- Upright cover round the base of an indoor robot, between its skirt and its body.
- Datum: floor under the middle, front toward −y.
- Skirt below: ends at z = 89, a full oval of about 533 × 515 mm.
- Body above: starts at z = 214, 538 × 520 mm.
- A chassis plate at z = 185 to 188 reaches to 3.8 mm inside the cover's outer face. Four blocks, bonded inside the cover at 40 and 140° to each side of the front, are screwed to it from below and hold the cover.
- A lidar scans forward of y = 7 between z = 188 and 214.
- Six sensor pairs with 10 mm heads sit at 11, 31 and 51° to each side of the front, at z = 130 and 152, and look out square to the wall: about 3, 22 and 54° from straight ahead.
- A battery door at the back is 231 mm wide and reaches up to z = 179.5; it needs a gap of 0.5 mm all round.
- A drain coupling of 18 mm passes at 150° on the right, z = 120.
- Knocks from furniture; splashes of disinfectant.
- 120 a year.

A ring over half a metre across, wanted 120 times a year, suits sheet forming. I form it in ABS as a tub and cut the floor off. It widens by 2.5 mm a side over its 124 mm of height, and that slope of just over 1° releases it from the tool.

The 3 mm wall leaves 0.8 mm to the chassis plate.

All openings are cut after forming. In front the wall stops at z = 188, which frees the lidar's view. Behind y = 7 it runs on to 213.8, just under the body. The notch for the battery door leaves a bridge about 34 mm high above it, so the ring stays closed. The sensor holes are 10.4 mm and the drain hole is 18.5 mm, for easy entry.

The part in build123d (millimetres):

```python
"""Base band."""

import functools
import math
from build123d import *

WALL = 3  # formed ABS covers
BOND = 0.2  # gap under the body
BASE_ROWS = [(90, 266.5, -257.5, 257.5, 2.7), (214, 269, -260, 260, 2.7)]
BASE_Z = 90
SLOT_Z, SLOT_TOP, SLOT_END = 188, 214, 7  # lidar slot
RANGER_ANGLES, RANGER_Z, RANGER_PITCH, RANGER_D = (11, 31, 51), 141, 22, 10
DOOR_HALF = 116
DOOR_Z = 72
DOOR_TOP = 180
DOOR_R = 4
DOWN = (Align.CENTER, Align.CENTER, Align.MAX)


def row_at(rows, z):
    """The row at any height, on curves that pass through the given rows and never overshoot them."""
    def rate(i):
        return [(b - a) / (rows[i + 1][0] - rows[i][0]) for a, b in zip(rows[i][1:], rows[i + 1][1:])]

    def slope(i):
        return [2 * p * q / (p + q) if p * q > 0 else 0 for p, q in zip(rate(max(i - 1, 0)), rate(min(i, len(rows) - 2)))]

    if not rows[0][0] < z < rows[-1][0]:
        end = 0 if z <= rows[0][0] else len(rows) - 1
        return [v + s * (z - rows[end][0]) for v, s in zip(rows[end][1:], slope(end))]
    k = max(i for i, row in enumerate(rows) if row[0] <= z)
    h = rows[k + 1][0] - rows[k][0]
    t = (z - rows[k][0]) / h
    return [(1 + 2 * t) * (1 - t) ** 2 * a + t * (1 - t) ** 2 * h * p + t * t * (3 - 2 * t) * b + t * t * (t - 1) * h * q
            for a, b, p, q in zip(rows[k][1:], rows[k + 1][1:], slope(k), slope(k + 1))]


def oval(row, angle, z):
    """A point of a full oval; the angle runs from the front (0) over the robot's left (90) to the rear (180)."""
    half, front, rear, fullness = row
    s, c = math.sin(math.radians(angle)), -math.cos(math.radians(angle))
    r = (abs(s) ** fullness + abs(c) ** fullness) ** (-1 / fullness)
    return Vector(half * r * s, (front + rear) / 2 + (rear - front) / 2 * r * c, z)


def base_skin(z, angle):
    return oval(row_at(BASE_ROWS, z), angle, z)


def normal(skin, z, angle):
    return (skin(z, angle + 0.1) - skin(z, angle - 0.1)).cross(skin(z + 0.1, angle) - skin(z - 0.1, angle)).normalized()


def under(skin, z, angle, depth):
    """(x, y) of the point at height z that lies depth under the skin."""
    h = z
    for _ in range(3 if depth else 0):
        n = normal(skin, h, angle)
        h = z + depth * n.Z
    p = skin(h, angle) - n * depth if depth else skin(z, angle)
    return round(p.X, 6), p.Y


def spot(skin, z, angle, depth=0):
    """A place depth under the skin: its z looks outward, its y upward."""
    n = normal(skin, z, angle)
    return Plane(skin(z, angle) - n * depth, x_dir=Vector(0, 0, 1).cross(n), z_dir=n).location


@functools.cache
def outline(skin, z, depth=0):
    with BuildSketch() as sketch:
        with BuildLine():
            Spline([under(skin, z, 180 + 9 * k, depth) for k in range(40)], periodic=True)
        make_face()
    return sketch.sketch


@functools.cache
def filled(skin, heights, depth=0):
    """All that lies depth under the skin or deeper."""
    with BuildPart() as part:
        loft([Pos(0, 0, z) * outline(skin, z, depth) for z in heights])
    return part.part


def from_front(sketch, start=-300, stop=-100):
    """A front view (x, z), drawn out from y = start to stop."""
    with BuildPart() as part:
        with BuildSketch(Plane.XZ.offset(-stop)):
            add(sketch)
        extrude(amount=stop - start)
    return part.part


def bore(place, d, depth):
    """A hole from this place down its own -z."""
    with Locations(place):
        Cylinder(d / 2, depth, align=DOWN, mode=Mode.SUBTRACT)


def both(v):
    return -v, v


PLATE_REAR = 210
OUTLET_ANGLE = -150
OUTLET_Z = 120
OUTLET_D = 18


def door_view(inset=0):
    with BuildSketch() as sketch:
        with Locations((0, DOOR_Z + inset)):
            Rectangle(2 * (DOOR_HALF - inset), DOOR_TOP - DOOR_Z - 2 * inset, align=(Align.CENTER, Align.MIN))
        fillet(sketch.vertices().group_by(Axis.Y)[-1], DOOR_R - inset)
    return sketch.sketch


def door_opening(inset=0):
    return from_front(door_view(inset), PLATE_REAR, 300)


RANGERS = [spot(base_skin, RANGER_Z, angle) for angle in (*[-a for a in RANGER_ANGLES], *RANGER_ANGLES)]
OUTLET = spot(base_skin, OUTLET_Z, OUTLET_ANGLE)

with BuildPart() as part:
    add(filled(base_skin, (BASE_Z, SLOT_TOP - BOND)))
    add(filled(base_skin, (BASE_Z - 1, SLOT_TOP + 1), WALL), mode=Mode.SUBTRACT)
    with Locations((0, SLOT_END, SLOT_Z)):
        Box(600, 300, 40, align=(Align.CENTER, Align.MAX, Align.MIN), mode=Mode.SUBTRACT)
    for place in RANGERS:
        for y in both(RANGER_PITCH / 2):
            bore(place * Pos(0, y, 1), RANGER_D + 0.4, 6)
    bore(OUTLET * Pos(0, 0, 1), OUTLET_D + 0.5, 6)
    add(door_opening(), mode=Mode.SUBTRACT)

result = part.part
```
